Pressed by a thumb, this button frees a centrifuge rotor from its hub. Sizes in mm; heights from the hub's floor.

- It slides on an acetal post, 6.2 across at the floor and 5.8 at the top, 19.9 high.
- A pin 1.5 x 8 crosses the post at height 7 and must keep the button on.
- A coil spring, 3.5 across, stands in the post from height 10. It is 16 long when free, at 0.58 N/mm, and returns the button.
- Two springy catches stand opposite each other, at right angles to the pin. Their tips reach radius 7.3 at height 19.5; a full push must draw each tip in by at least 1.8.
- Ribs beside the post begin 4.35 from the centre and end at height 4.
- The rotor, with a 17 bore, lifts off over the button.
- Push at most 20 N. Washed with soap and 70% ethanol.
- 30,000 a year.

Turning a downward push into an inward one calls for a cone. The button's hollow underside narrows from radius 7.65 to 4.7 over 3.5 mm of height. In a travel of 2.8 mm it draws each catch tip in by about 2.3 mm, enough to free the rotor.

A push off centre must not jam it, so a long sleeve guides it on the post over 15 mm, with about 0.1 mm of gap all round. Bore and post have the same slight draft, which keeps that gap even.

The cross pin runs in slots 1.7 mm wide and 4.6 mm high. Their lower ends stop the button on its way up. On the way down its ceiling lands on the post, and the pin still has 0.3 mm to spare.

The rim is 16.4 mm across, 0.3 mm clear of the rotor's bore on each side. PA6 slides well on acetal. It is moulded with two slides for the slots.

The model, in build123d:

```python
"""Release button. The hub's floor is at z = 62.5."""

import math
from functools import cache
from build123d import *

DRAFT = 1
RIB_DRAFT = 0.6
ON = (Align.CENTER, Align.CENTER, Align.MIN)
PIN_PLAY = 0.2
LEDGE_R = 8.5
CAM_MOUTH, CAM_TOP, RELEASE_TOP, RELEASE_TRAVEL = (7.65, 81.7), (4.7, 85.2), 87, 2.8  # a full push draws each catch 0.3 clear of the rotor's bore
POST_R = 2.9
SLEEVE_BORE, SLEEVE_R, SLEEVE_FOOT = POST_R + 0.08, 4, 67.2
CROSS_PIN = (1.5, 8)
CROSS_PIN_Z = 69.5


def slope(height, angle=DRAFT):
    return height * math.tan(math.radians(angle))


def sleeve_slot(length):
    with BuildPart() as slot, Locations((0, 0, CROSS_PIN_Z - CROSS_PIN[0] / 2)):
        Box(CROSS_PIN[0] + PIN_PLAY, length, CROSS_PIN[0] + RELEASE_TRAVEL + 0.3, align=ON)
    return slot.part


@cache
def make_release():
    rim, ceiling = LEDGE_R - 0.3, CAM_TOP[1]
    lean = slope(ceiling - SLEEVE_FOOT, RIB_DRAFT)
    with BuildPart() as button:
        with BuildSketch(Plane.XZ):
            with BuildLine():
                crown = Spline((rim - 0.1, 83.2), (5.6, RELEASE_TOP - 0.5), (0, RELEASE_TOP), tangents=[(-0.1, 1), (-1, 0)])
                Polyline(crown @ 1, (0, ceiling), (SLEEVE_BORE, ceiling), (SLEEVE_BORE + lean, SLEEVE_FOOT), (SLEEVE_R, SLEEVE_FOOT), (SLEEVE_R + lean, ceiling),
                         CAM_TOP, CAM_MOUTH, (rim, CAM_MOUTH[1]), crown @ 0)
            make_face()
        revolve(axis=Axis.Z)
        add(sleeve_slot(3 * SLEEVE_R), mode=Mode.SUBTRACT)
    return button.part


result = make_release()
```
